A floor-cleaning robot turns its dirt roller through a small gear train. This part is the first gear, on the motor's shaft.

- Shaft: 2.3 mm, 10 mm long from the motor's face, with a straight knurl 2.38 mm over its crests from 3.4 to 9.2 mm off that face.
- Mating gear: acetal, 40 teeth, module 0.5, pressure angle 20°, profile shift -0.3, centre distance 13 mm. Its teeth lie 3.4 to 6.5 mm from the motor's face.
- The gear case's wall ends 3.0 mm from the motor's face.
- Speed 6,700 rpm. The roller is limited to 0.12 N·m, which is 22 mN·m here after a 5.56:1 reduction.
- It must not slip or work loose when the roller jams.
- Greased, closed case.
- 300,000 a year.

The centre distance leaves 12 teeth. So few would be undercut, so the profile is shifted out by 0.3, which matches the mate's -0.3 and keeps 13 mm.

At a jam the teeth carry 22 / 3 = 7.3 N. Over the mate's 3.1 mm face, with a form factor of 0.3, that is about 16 MPa. Plastic teeth would stand it, but a plastic hub pressed on a knurl creeps and loosens. Free-cutting brass holds its grip, lets the steel knurl cut in, and runs well on acetal.

The bar is turned, hobbed and reamed to 2.3 mm. Between bore and tooth root 1.4 mm of metal is left. The teeth run straight through the 4.6 mm width with no hub or shoulder, so the hob passes freely. That width overlaps the mate on both sides, and lengthens the grip on the shaft.

CAD program (FreeCAD, mm):

```python
"""Roller pinion. Its z runs toward the motor, from 7.9 mm off the motor's face to 3.3 mm off it."""

import math
import FreeCAD as App
import Part
from FreeCAD import Vector


def polar(radius, angle):
    return Vector(radius * math.cos(math.radians(angle)), radius * math.sin(math.radians(angle)), 0)


PINION = (0.5, 12)
SHIFT, PRESSURE_ANGLE = 0.3, 20  # gears of 20 teeth or fewer are shifted out, their mates in
PINION_W = 4.6
CAN_385 = {"d": 27.7, "length": 37.8, "boss": (10, 2.6), "shaft": 2.3, "screw": 2.5, "holes": 16}


def teeth(gear):
    """An involute gear's outline with a tooth on +x."""
    module, count = gear
    shift, pressure = SHIFT if count <= 20 else -SHIFT, math.radians(PRESSURE_ANGLE)
    pitch = module * count / 2
    base, tip, root = pitch * math.cos(pressure), pitch + module * (1 + shift), pitch - module * (1.25 - shift)
    thick = (math.pi / 2 + 2 * shift * math.tan(pressure) - 0.08) / count + math.tan(pressure) - pressure
    foot = max(base, root)
    radii = [foot, (2 * foot + tip) / 3, tip]
    half = [math.degrees(thick - math.tan(a) + a) for a in (math.acos(base / r) for r in radii)]
    step, edges = 360 / count, []
    for middle in [step * k for k in range(count)]:
        rising = [polar(r, middle - h) for r, h in zip(radii, half)]
        falling = [polar(r, middle + h) for r, h in zip(radii, half)][::-1]
        if root < foot:
            edges.append(Part.LineSegment(polar(root, middle - half[0]), rising[0]).toShape())
        edges.append(Part.Arc(*rising).toShape())
        edges.append(Part.LineSegment(rising[-1], falling[0]).toShape())
        edges.append(Part.Arc(*falling).toShape())
        if root < foot:
            edges.append(Part.LineSegment(falling[-1], polar(root, middle + half[0])).toShape())
        edges.append(Part.LineSegment(polar(root, middle + half[0]), polar(root, middle + step - half[0])).toShape())
    return Part.Face(Part.Wire(edges))


can = CAN_385

pinion = teeth(PINION).extrude(Vector(0, 0, PINION_W))
pinion = pinion.cut(Part.makeCylinder(can["shaft"] / 2, PINION_W))  # H7; the shaft's knurl cuts into it

result = pinion
Part.show(result)
```
